Design the closing cover under a 20 x 40 mm servo case with 1.3 mm walls; heights are from the joint face, y from mid-length. Four pan-head screws (2 mm shank, head 3.8 x 1.66) pull it up at x = ±7.7, y = ±17.7, and their heads may not stand out. A 17 mm motor at y = -7.75 ends 1.5 mm below the joint, its 4 mm rear bearing 2.0 mm below; beside it the case is hollow for only 1 mm above the joint. A circuit board has its underside 2.2 mm above the joint; 1 mm high transistors under it at y = 6.7 must squeeze a 4 mm foam pad, stuck in the cover, by a quarter. The board must also be caught if a knock throws it down. A rubber grommet sits across the joint at y = 20, in an opening 6.6 x 2.8 shared equally with the case; its boot, 3.4 mm high, stands 3 mm out of the end with the lead. The cover may reach 3.5 mm below the joint and enters a 40.5 x 20.5 window end first. Dry, dusty use; 20,000 a year.

The foam sets the floor: 4 mm below the board is 1.8 mm below the joint. With a 1.2 mm floor the cover is 3 mm deep. It is moulded in PA6-GF30 in a straight-pull tool, with 2 degrees of draft outside.

The motor clears the floor by 0.3 mm, but its rear bearing would touch, so a well 0.4 mm deep leaves 0.2 mm under it. The screw heads sit in open corner recesses 1.8 mm deep, which hides the 1.66 mm heads and leaves 1.2 mm of plastic under them.

Four posts rise to 0.2 mm below the board and catch it in a knock. With two short posts at the motor end, they also locate the cover sideways inside the case walls, with 0.1 mm of play a side. Each stands on a rib of the wall. The lower edges are bevelled 0.8 mm to help the case swing into its window.

The model, in CadQuery:

```python
"""Bottom cover. Here z = 0 is its underside, and the joint face is at z = 3."""

import math
import cadquery as cq

CASE_W = 20
CASE_L = 40
CORNER_R = 0.8
BOTTOM_H = 3
WALL, INSIDE_R = 1.3, 0.4
ROOM_W, ROOM_L = CASE_W - 2 * WALL, CASE_L - 2 * WALL
END_DRAFT = 0.75
SCREW_X, SCREW_Y = 7.7, 17.7
SCREWS = [(sx * SCREW_X, sy * SCREW_Y) for sx, sy in ((1, 1), (-1, -1), (-1, 1), (1, -1))]
SCREW_CLEAR = 2.2
MOTOR_PINION, WHEEL_1 = (0.3, 9, 0.4), (0.3, 43, -0.4)
PINION_3, WHEEL_4 = (0.5, 10, 0.4), (0.5, 31, -0.4)
OUTPUT_Y = 10.3
CENTRE_Y = OUTPUT_Y - PINION_3[0] * (PINION_3[1] + WHEEL_4[1]) / 2
MOTOR_Y = CENTRE_Y - MOTOR_PINION[0] * (MOTOR_PINION[1] + WHEEL_1[1]) / 2
LEDGE_Z = 6
BOARD_T = 0.8
BOARD_PLAY = 0.2
BOARD_Z = LEDGE_Z - BOARD_T
BOTTOM_T, BOTTOM_DRAFT, RECESS_R, RECESS_H, RECESS_WALL = 1.2, 2, 2.15, 1.8, 1.05
BOTTOM_BEVEL = 0.8  # with the low boot, it lets the case swing lead first into a 40.5 window
WELL_D, WELL_H = 5, 0.4  # for the motor's rear bearing
POST_W, POST_L, POST_PLAY, BOARD_POSTS_Y = 1, 2, 0.1, (3.2, 12)
REGISTER_POST_L, REGISTER_POST_Y, REGISTER_POST_Z = 1.2, -12.7, 3.8
NOTCH = (6.6, 2.8)


def level(z):
    return cq.Workplane("XY", origin=(0, 0, z))


def screw_corners(r):
    """Four rounded squares that cover the case's corners, each rounded about its screw."""
    return (
        cq.Sketch()
        .rarray(2 * (SCREW_X + r), 2 * (SCREW_Y + r), 2, 2)
        .rect(4 * r, 4 * r)
        .reset()
        .vertices()
        .fillet(r)
    )


def bottom_skin():
    """The bottom cover as one solid, with the open corner recesses for the screw heads."""
    outline = cq.Sketch().rect(CASE_W, CASE_L).vertices().fillet(CORNER_R)
    recesses = level(RECESS_H).placeSketch(screw_corners(RECESS_R)).extrude(-RECESS_H, taper=-BOTTOM_DRAFT)
    return (
        level(BOTTOM_H)
        .placeSketch(outline)
        .extrude(-BOTTOM_H, taper=BOTTOM_DRAFT)
        .cut(recesses)
        .faces("<Z")
        .edges()
        .filter(lambda e: e.Length() > 4 * RECESS_R)
        .chamfer(BOTTOM_BEVEL)
    )


post_x = ROOM_W / 2 - POST_PLAY - POST_W / 2
room = (
    level(BOTTOM_H)
    .rect(ROOM_W, ROOM_L)
    .extrude(BOTTOM_T - BOTTOM_H, taper=END_DRAFT)
    .cut(
        level(BOTTOM_H)
        .placeSketch(screw_corners(RECESS_R + RECESS_WALL))
        .extrude(BOTTOM_T - BOTTOM_H, taper=-END_DRAFT)
    )
    .faces("<Z")
    .edges()
    .fillet(INSIDE_R)
)
well = cq.Solid.makeCone(WELL_D / 2, WELL_D / 2 + WELL_H, WELL_H, pnt=cq.Vector(0, MOTOR_Y, BOTTOM_T - WELL_H))
cover = bottom_skin().cut(room).cut(cq.Workplane(obj=well))

# Four posts catch the board if it is knocked off its ledges; with two short ones they locate the cover in the middle case.
rib_spread = 2 * (BOTTOM_H - BOTTOM_T) * math.tan(math.radians(END_DRAFT))  # a rib's growth from top to foot
for top, length, places in ((BOARD_Z - BOARD_PLAY, POST_L, BOARD_POSTS_Y), (REGISTER_POST_Z, REGISTER_POST_L, [REGISTER_POST_Y])):
    posts = (
        level(BOTTOM_H)
        .pushPoints([(side * post_x, y) for side in (1, -1) for y in places])
        .rect(POST_W, length)
        .extrude(top - BOTTOM_H, taper=BOTTOM_DRAFT)
    )
    ribs = (  # each stands on a rib of the wall
        level(BOTTOM_T)
        .pushPoints([(side * (post_x + WALL / 4), y) for side in (1, -1) for y in places])
        .rect(POST_W + WALL / 2 + rib_spread, length + rib_spread)
        .extrude(BOTTOM_H - BOTTOM_T, taper=END_DRAFT)
    )
    cover = cover.union(posts).union(ribs)

# lower half of the grommet's notch
cover = cover.cut(level(BOTTOM_H).center(0, CASE_L / 2).box(NOTCH[0], 4 * WALL, NOTCH[1]))
cover = cover.cut(level(0).pushPoints(SCREWS).circle(SCREW_CLEAR / 2).extrude(BOTTOM_H))

result = cover
```
